A thumbwheel lifts this plunger 84 mm in a hand pump's barrel, and it carries the piston seal. Depths are from the barrel's top rim, with the plunger home.

- Barrel: bore 20.6 mm, opening to 22.6 mm at the rim, on which the plunger stops when home.
- Wheel: axle 17.5 mm deep and 13 mm off the bore's axis. Pinion of module 0.8, 14 teeth, 25 degrees, teeth 1.45 mm thick at 5.6 mm radius; the rack's reference line is 5.76 mm from the axle. The pinion is 6.4 mm wide between two rims of 21.6 mm, 9.6 mm wide overall. The rims may serve as the upper stop.
- Seal: a rubber cup with a 13.6 mm mouth, 3 mm deep, then a 16 mm pocket, 2.5 mm deep. It must lie 117 to 133 mm deep.
- Load: 58 N along the teeth at either stop.
- The user also pushes it down by hand.
- Steam at 121 °C.
- 100,000 a year.

The teeth push the rack away from the wheel, so the stem is a T. Its back edges follow a 20.5 mm circle and run on the bore, which keeps the mesh. The rack is 6 mm wide, 0.2 mm a side clear of the rims, so these stop it from twisting. A tooth is 2.03 mm thick at its root; 58 N right at its tip gives 58 x 1.8 x 6 / (6 x 2.03²) = 25 MPa, below polypropylene's yield of about 30 MPa.

There are 36 teeth, 90 mm in all, for the 84 mm stroke. At the rack's foot a cradle of the wheel's own radius lands on both rims and brakes them. The 28 mm top disc is the other stop, and the push pad.

Two guide discs of 20.2 mm steady the head. Below them a 15.2 mm knob on a 12.8 mm neck holds the seal. The neck is hollow, to keep its wall near 2 mm. It is injection moulded, parted through the web, so teeth and cradle lie along the pull.

The model, in CadQuery:

```python
"""Plunger."""

import math
import cadquery as cq

DRAFT, FACE_DRAFT = 1, 0.5  # degrees, on deep ribs and lugs, and on the plunger's end faces
CORE_TAPER = 0.2  # draft of the short round cores, a side
PLAY = 0.25  # running clearance between mouldings
BARREL_L = 144
WHEEL_X, WHEEL_Z = -13, 126.5
WHEEL_D = 21.6
RIM_W, PINION_W = 1.6, 6.4
MODULE = 0.8
TEETH, PRESSURE_ANGLE, SHIFT, BACKLASH, ROOT_R = 14, 25, 0.2, 0.12, 0.25  # for 30 N of thumb against a stop
PINION_GAIN = 0.1  # thickness that the pinion's teeth take from the rack's, to even their strength
WHEEL_W = 2 * RIM_W + PINION_W
PITCH_R, TOOTH_PITCH = MODULE * TEETH / 2, math.pi * MODULE
RACK_X = WHEEL_X + PITCH_R + SHIFT * MODULE  # the rack's reference line
DISC_D, DISC_H, DISC_R = 28, 3, 0.5
BACK_X, BACK_T = 8, 2.6
WEB_T, WEB_R, BACK_D, RACK_W, RACK_T = 2.4, 0.8, 20.5, 6, 1.8
STROKE, RACK_TEETH = 84, 36  # sweeps 28 mL
HEAD_D, HEAD_H, HEAD_WALL, STOP_H = 20.2, 6.5, 2, 0.5  # two discs guide the head
NECK_D, NECK_L, KNOB_D, KNOB_L, KNOB_LEAD = 12.8, 3, 15.2, 2.5, 1  # the seal buttons over this knob
STEM_L = BARREL_L - WHEEL_Z + WHEEL_D / 2 + STOP_H + STROKE
SEAL_Z = -STEM_L - HEAD_H
KNOB_Z = SEAL_Z - NECK_L - KNOB_L


def disc(z, d, height):
    """A plain disc that stands on height z."""
    return cq.Workplane("XY", origin=(0, 0, z)).circle(d / 2).extrude(height)


def slab(z, d, height):
    """The drafted space between a disc's two faces."""
    return (
        cq.Workplane("XZ", origin=(0, 0, z + height / 2))
        .rect(2 * DISC_D, height)
        .extrude(DISC_D, both=True, taper=FACE_DRAFT)
    )


def head_room():
    """The hollow in the piston head."""
    r = NECK_D / 2 - HEAD_WALL
    return (
        cq.Workplane("XZ")
        .polyline([(0, KNOB_Z), (r, KNOB_Z), (r - CORE_TAPER, -STEM_L - HEAD_WALL), (0, -STEM_L - HEAD_WALL)])
        .close()
        .revolve(360, (0, 0, 0), (0, 1, 0))
    )


root_x, tip_x = RACK_X + 1.25 * MODULE, RACK_X - MODULE
flank = math.tan(math.radians(PRESSURE_ANGLE))
tooth_root = (TOOTH_PITCH - BACKLASH) / 2 - PINION_GAIN + 2.5 * MODULE * flank
tooth_tip = tooth_root - 2 * (root_x - tip_x) * flank
rack_z = WHEEL_Z - BARREL_L - (RACK_TEETH / 2 - 1) * TOOTH_PITCH  # one tooth stands above the axle
stem_l = DISC_H / 2 + STEM_L + HEAD_WALL / 2  # into the disc and the head
lean = HEAD_D / 2 * math.tan(math.radians(DRAFT))
discs = [(0, DISC_D, DISC_H), (-STEM_L - HEAD_WALL, HEAD_D, HEAD_WALL), (SEAL_Z, HEAD_D, HEAD_WALL), (KNOB_Z, KNOB_D, KNOB_L)]
stop_x = -math.sqrt(HEAD_D**2 - WHEEL_W**2) / 2 + PLAY

# top disc, guide discs and the seal's knob, their faces drafted both ways from the web
top, head, seal, knob = [disc(*size) for size in discs]
top = top.faces("|Z").edges().fillet(DISC_R)
knob = knob.faces("<Z").edges().chamfer(KNOB_LEAD)
top, head, seal, knob = [body.intersect(slab(*size)) for body, size in zip((top, head, seal, knob), discs)]
plunger = top.union(head).union(seal).union(knob)

# T-section stem: the edges of its back run on the bore and keep the rack in mesh
half = [
    (BACK_X - lean, HEAD_D / 2),
    (BACK_X - BACK_T + lean, HEAD_D / 2),
    (BACK_X - BACK_T, WEB_T / 2),
    (root_x, WEB_T / 2),
]
stem = (
    cq.Workplane("XY", origin=(0, 0, DISC_H / 2))
    .polyline([(BACK_X, 0)] + half + [(x, -y) for x, y in reversed(half)])
    .close()
    .extrude(-stem_l)
    .edges("|Z")
    .filter(lambda e: abs(e.Center().x - (BACK_X - BACK_T)) < 0.01)
    .fillet(WEB_R)
    .intersect(cq.Workplane("XY", origin=(0, 0, DISC_H / 2)).circle(BACK_D / 2).extrude(-stem_l))
)

# rack, on a wide rail along the web's edge
outline = [(root_x + RACK_T, DISC_H / 2), (root_x, DISC_H / 2)]
for i in range(RACK_TEETH):
    z = rack_z + ((RACK_TEETH - 1) / 2 - i) * TOOTH_PITCH
    outline += [
        (root_x, z + tooth_root / 2),
        (tip_x, z + tooth_tip / 2),
        (tip_x, z - tooth_tip / 2),
        (root_x, z - tooth_root / 2),
    ]
outline += [(root_x, DISC_H / 2 - stem_l), (root_x + RACK_T, DISC_H / 2 - stem_l)]
rack = (
    cq.Workplane("XZ", origin=(0, RACK_W / 2, 0))
    .polyline(outline)
    .close()
    .extrude(RACK_W)
    .edges(cq.selectors.BoxSelector((root_x - 0.1, -1, -STEM_L), (root_x + 0.1, 1, 0)))
    .fillet(ROOT_R)
)

# cradle at the rack's foot: it lands on both rims of the wheel, brakes them and ends the stroke
wheel = (
    cq.Workplane("XZ")
    .center(WHEEL_X, WHEEL_Z - BARREL_L - STROKE)
    .circle(WHEEL_D / 2)
    .extrude(WHEEL_W / 2, both=True, taper=-FACE_DRAFT)
)
cradle = (
    cq.Workplane("XZ")
    .center(stop_x, -STEM_L - HEAD_WALL / 2)
    .rect(root_x + RACK_T - stop_x, WHEEL_D / 2, centered=False)
    .extrude(WHEEL_W / 2, both=True, taper=FACE_DRAFT)
    .cut(wheel)
)

# hollow neck, through the discs
neck = (
    cq.Workplane("XY", origin=(0, 0, KNOB_Z + KNOB_L / 2))
    .circle(NECK_D / 2)
    .extrude(KNOB_L / 2 + NECK_L + HEAD_H - HEAD_WALL / 2)
)

result = plunger.union(stem).union(rack).union(cradle).union(neck).cut(head_room())
```
